Port aileron for a mapping drone with a foam wing; 300 a year.

Datum: the hinge line, from the aileron's inboard end.
- It fills a cut-out 428 mm long and continues the wing's section, with 59 mm of chord behind the hinge line inboard and 45 mm outboard. The wing's edge lies 1 mm ahead of the hinge line.
- It turns 22° up and 28° down.
- Three nylon hinge points, 3 mm in diameter, reach 14 mm into it at 30, 210 and 390 mm.
- A 2 mm thick horn stands from 90 to 92 mm, its foot from 8 to 24 mm behind the hinge line. The pushrod acts on it 21 mm below the hinge line, with up to 14 N if the servo stalls.
- Airspeed up to 80 km/h.
- It must be light, and it is handled in the field.

The thin edge and the horn decide the foam's grade. At 14 N on a 21 mm lever the horn twists its foot with 0.29 N m, so I mould the aileron in 80 g/l bead foam, firmer than a wing on carbon tubes needs.

It is 425 mm long, leaving 1.5 mm at each end. The front face is bevelled from a 3 mm flat at the hinge line, at about 31° below and 24° above. Each bevel exceeds the travel on its side by 2° or more, so the aileron does not jam against the wing, and no bevel is deeper than it has to be.

The horn's slot goes right through the section, 2.2 × 16.2 mm, so glue grips both faces of the horn. The hinge holes, 3.1 mm and 15 mm deep, are drilled in a jig after moulding, because three hinges must share one line.

The part in build123d (millimetres):

```python
"""Aileron port."""

import math
from functools import cache
from itertools import accumulate
from build123d import *

GLUE = 0.1
WING_Z, ANHEDRAL = 86, 1.5
SIDE_X, RIB_T = 72, 3
ROOT_X = SIDE_X + 2 * RIB_T
ROOT, KINK, TIP = (ROOT_X, 0, 330, 36), (350, 0, 272, 30), (1000, -45, 186, 21)
WING_TIP = [(1012, -45, 183, 20, 1), (1024, -43, 177, 18, 3), (1035, -38, 165, 15, 7), (1044, -28, 143, 10, 12), (1050, -10, 102, 4, 17)]  # x, leading edge, chord, thickness and rise
FOIL = [(0.09, 0), (0.05, 0.025), (0.025, 0.07), (0.007, 0.15), (0, 0.27), (0.007, 0.4), (0.025, 0.54), (0.05, 0.67), (0.1, 0.82), (0.2, 0.97), (0.3, 1),
        (0.4, 0.97), (0.5, 0.89), (0.6, 0.77), (0.7, 0.62), (0.85, 0.34), (1, 0)]  # flat-bottomed section: shares of chord and thickness
EDGE = 2.6
AILERON_FROM, AILERON_L, AILERON_SHARE, AILERON_Z = 560, 425, 0.76, 6
AILERON_HINGES, AILERON_SERVO, AILERON_THROW = (30, 210, 390), 90, (-28, 22)
HINGE_D = 3
HINGE_L = 14
HORN_T, HORN_FOOT = 2, (8, 24)
CUT, KEEP = Mode.SUBTRACT, Mode.INTERSECT


def rod(d, start, way, length):
    return Solid.make_cylinder(d / 2, length, Plane(start, z_dir=way))


def tan(degrees):
    return math.tan(math.radians(degrees))


def between(rows, at):
    """The row at that place, straight between its neighbours."""
    a, b = next(((a, b) for a, b in zip(rows, rows[1:]) if at <= b[0]), rows[-2:])
    return tuple(u + (v - u) * (at - a[0]) / (b[0] - a[0]) for u, v in zip(a, b))


def spacing(points):
    return [0, *accumulate(math.dist(a, b) for a, b in zip(points, points[1:]))]


OUTER = Location((KINK[0], 0, WING_Z), (0, ANHEDRAL, 0))  # the outer panel's underside


def wing_row(x):
    return (*between([ROOT, KINK, TIP], x), WING_Z - max(x - KINK[0], 0) * tan(ANHEDRAL))


def tip_rows():
    return [wing_row(TIP[0]), *((*r[:4], wing_row(TIP[0])[4] + r[4]) for r in WING_TIP)]


def chord_y(x, share):
    _, lead, chord, *_ = wing_row(x)
    return lead + share * chord


def wing_section(x, lead, chord, thick, z):
    points = [Vector(x, lead + u * chord, z + h * thick + EDGE * u * u) for u, h in FOIL]
    heel = Vector(x, lead + chord, z)
    return Wire([Edge.make_spline(points, parameters=spacing([(u, h / 9) for u, h in FOIL])), Edge.make_line(points[-1], heel), Edge.make_line(heel, points[0])])


@cache
def wing_skin():
    with BuildPart() as part:
        add(Solid.make_loft([wing_section(*wing_row(r[0])) for r in (ROOT, KINK, TIP)], ruled=True))
        add(Solid.make_loft([wing_section(*r) for r in tip_rows()]))
    return part.part


HINGE_SWEEP = math.degrees(math.atan2(chord_y(TIP[0], AILERON_SHARE) - chord_y(KINK[0], AILERON_SHARE), TIP[0] - KINK[0]))
AILERON = OUTER * Location((AILERON_FROM - KINK[0], chord_y(AILERON_FROM, AILERON_SHARE), AILERON_Z), (0, 0, HINGE_SWEEP))  # X is the hinge line


def hinge_holes(place, stations, way):
    """Drilled for the hinge points: place, way, diameter, depth."""
    frame = Plane(place)
    return [(tuple(frame.from_local_coords((x, 0, 0))), tuple(frame.y_dir * way), HINGE_D + GLUE, HINGE_L + 1) for x in stations]


def surface_moulding(skin, length, servo, throw):
    """A control surface along X from its hinge line, bevelled for its throw, with the horn's slot."""
    down, up = (20 * tan(abs(angle) + 2) for angle in throw)
    with BuildPart() as part:
        with BuildSketch(Plane.YZ):
            Polygon((0.5, 1.5), (0.5, -1.5), (down, -20), (120, -20), (120, 20), (up, 20), align=None)
        extrude(amount=length)
        add(skin, mode=KEEP)
        with Locations((servo + HORN_T / 2, sum(HORN_FOOT) / 2, 0)):
            Box(HORN_T + 2 * GLUE, HORN_FOOT[1] - HORN_FOOT[0] + 2 * GLUE, 40, mode=CUT)
    return part.part


def aileron_moulding():
    return surface_moulding(AILERON.inverse() * wing_skin(), AILERON_L, AILERON_SERVO, AILERON_THROW)


moulding = aileron_moulding()
holes = hinge_holes(Location(), AILERON_HINGES, 1)

with BuildPart() as part:
    add(moulding)
    add([rod(d, at, way, depth) for at, way, d, depth in holes], mode=CUT)

result = part.part
```
